- Carries the rear axle of one track on a robot's hull, and moves it fore and aft to tension the track. Positions are from the hull's outer face, outward positive, and from the axle's centre at mid travel.
- Hull wall: 8 mm thick, with a slot 56 mm high that lets a round spigot slide 4 mm each way. Six M6 threads on a 100 mm circle, the first 30° from the line of travel.
- Two bearings, 25 x 47 x 12, at -7 to 5 and at 27 to 39. Lip seal, 30 x 47 x 7, at 41 to 48.
- The wheel's hub turns from 51 outward.
- An M5 screw on the line of travel, at 5.5, pushes the part rearward. Its block begins 66 mm ahead of centre.
- Peak loads, both forward: chain 2.5 kN at -25.5, track 0.63 kN at 51. Up to half the robot's weight, 450 N, also bears upward at 51.
- Mud and water outside; the joint must stay tight wherever it is set.
- 120 a year.

The part is round but for its slots, so I turn it from 6061 and mill the rest.

A 55.9 mm spigot guides it in the hull's slot. The 120 mm flange is 8 mm thick, which gives the push screw a rim to bear on. Fully forward, that rim reaches 64 mm and still clears the block by 2. Six slots, 6.6 mm wide, allow the 4 mm each way.

For the sliding seal I cut a face groove of 75 mm inner diameter, 4 wide and 2.3 deep, for a 3 mm O-ring. That squeezes the cord by 0.7 mm. At the end of travel the hull's slot reaches 36 mm from the centre, and the groove starts at 37.5, so the ring never runs over the edge.

Both bearing seats are bored 0.02 under 47 mm. A 41 mm bore between them leaves a shoulder for each outer ring. The outer seat runs on to the end and takes the seal. The 58 mm barrel leaves 5.5 mm of wall and stops 3 mm short of the wheel's hub.

The model, in OpenSCAD:

```openscad
// Axle housing.

$fn = 192;
eps = 0.01;

LEAD_IN = 0.5;  // chamfer on shaft ends, spigots and seats
WIDE_SLIP = 0.1;
N7 = 0.02;
CLEAR = 6.6;  // M6, ISO 273 medium
PLATE = 8;
AXLE_PILOT = 56;
TAKE_UP = 4;
SLIDE_FLANGE = 120;
FLANGE_TOP = 8;
SLIDE_CIRCLE = 100;
SLIDE_SCREWS = [for (k = [0:5]) SLIDE_CIRCLE / 2 * [cos(30 + 60 * k), sin(30 + 60 * k)]];
// the flange slides on an O-ring: bore and cord; its groove's width and depth
SLIDE_SEAL = [75, 3];
SLIDE_GROOVE = [4, 2.3];
REAR_SEATS = [-7, 27];
SEAT_WIDTH = 12;
SEAT = 47 - N7;
SHOULDER = 41;
BARREL = 58;
END = 48;

// The section of the turned piece, with a lead-in on each outer corner.
module section() {
    c = LEAD_IN;
    pilot = (AXLE_PILOT - WIDE_SLIP) / 2;
    flange = SLIDE_FLANGE / 2;
    barrel = BARREL / 2;
    seat = SEAT / 2;
    shoulder = SHOULDER / 2;
    low = REAR_SEATS[0] + SEAT_WIDTH;
    high = REAR_SEATS[1];

    polygon([
        // outside, going up
        [pilot - c, -PLATE], [pilot, -PLATE + c],
        [pilot, 0],
        [flange - c, 0], [flange, c],
        [flange, FLANGE_TOP - c], [flange - c, FLANGE_TOP],
        [barrel, FLANGE_TOP],
        [barrel, END - c], [barrel - c, END],
        // bore, going down
        [seat + c, END], [seat, END - c],
        [seat, high],
        [shoulder + c, high], [shoulder, high - c],
        [shoulder, low + c], [shoulder + c, low],
        [seat, low],
        [seat, -PLATE + c], [seat + c, -PLATE]
    ]);
}

// Oblong holes that let a piece slide back and forth along x by the take-up.
module slots(d, spots, ahead = TAKE_UP) {
    for (p = spots)
        translate(p)
            hull()
                for (x = [-ahead, TAKE_UP])
                    translate([x, 0]) circle(d = d);
}

module seal_groove() {
    bore = SLIDE_SEAL[0];
    width = SLIDE_GROOVE[0];
    depth = SLIDE_GROOVE[1];

    translate([0, 0, -eps])
        linear_extrude(depth + eps)
            difference() {
                circle(d = bore + 2 * width);
                circle(d = bore);
            }
}

difference() {
    rotate_extrude() section();
    seal_groove();
    translate([0, 0, -eps])
        linear_extrude(FLANGE_TOP + 2 * eps)
            slots(CLEAR, SLIDE_SCREWS);
}
```
